The floor of a saw blade's guard comes off whenever the blade is changed. These parts sit inside the guard's rim and take the floor's screws.

- Rim: upright aluminium sheet, 3 mm thick.
- Floor: aluminium sheet, 3 mm thick, up to 3 kg, held by eight countersunk M4 x 12 screws. Each screw's axis is 8 mm inside the rim's inner face.
- The blade turns 22 mm above the floor's inner face and can pass over the part.
- The thread must outlast many blade changes, in concrete dust.
- 16 a year, eight for each of two guards.

A screw 8 mm from the rim suggests a 16 mm square with the hole in its middle: one flat side lies against the rim for welding, and the hole needs no hand. I saw it from 16 mm square bar of 6061-T6, which welds to the aluminium rim.

The height is 12 mm. The M4 screw reaches 9 mm into it, more than two diameters, and does not come out at the top. A thread in the 3 mm sheet alone would have four turns and would soon strip. The top stays 10 mm below the blade.

The hole goes right through and dust can be blown out of it. The lug is anodised together with the welded guard.

A bare M4 thread would not outlast many blade changes: the weld beside it softens the aluminium, and the dust grinds it each time a screw turns. So the hole is drilled 4.2 mm and tapped right through with the insert's own tap, for a stainless wire thread insert M4 x 8. The insert goes in from the floor's side after anodising, its tang is broken off, and the screw's 9 mm reaches through it.

CAD program (CadQuery, mm):

```python
"""Guard lug."""

import cadquery as cq

GUARD_LUG = (16, 16, 12)
INSERT_DRILL = 4.2  # for a wire thread insert M4 x 8, tapped right through with the insert's own tap

result = cq.Workplane("XY").box(*GUARD_LUG).faces(">Z").workplane().hole(INSERT_DRILL)
```
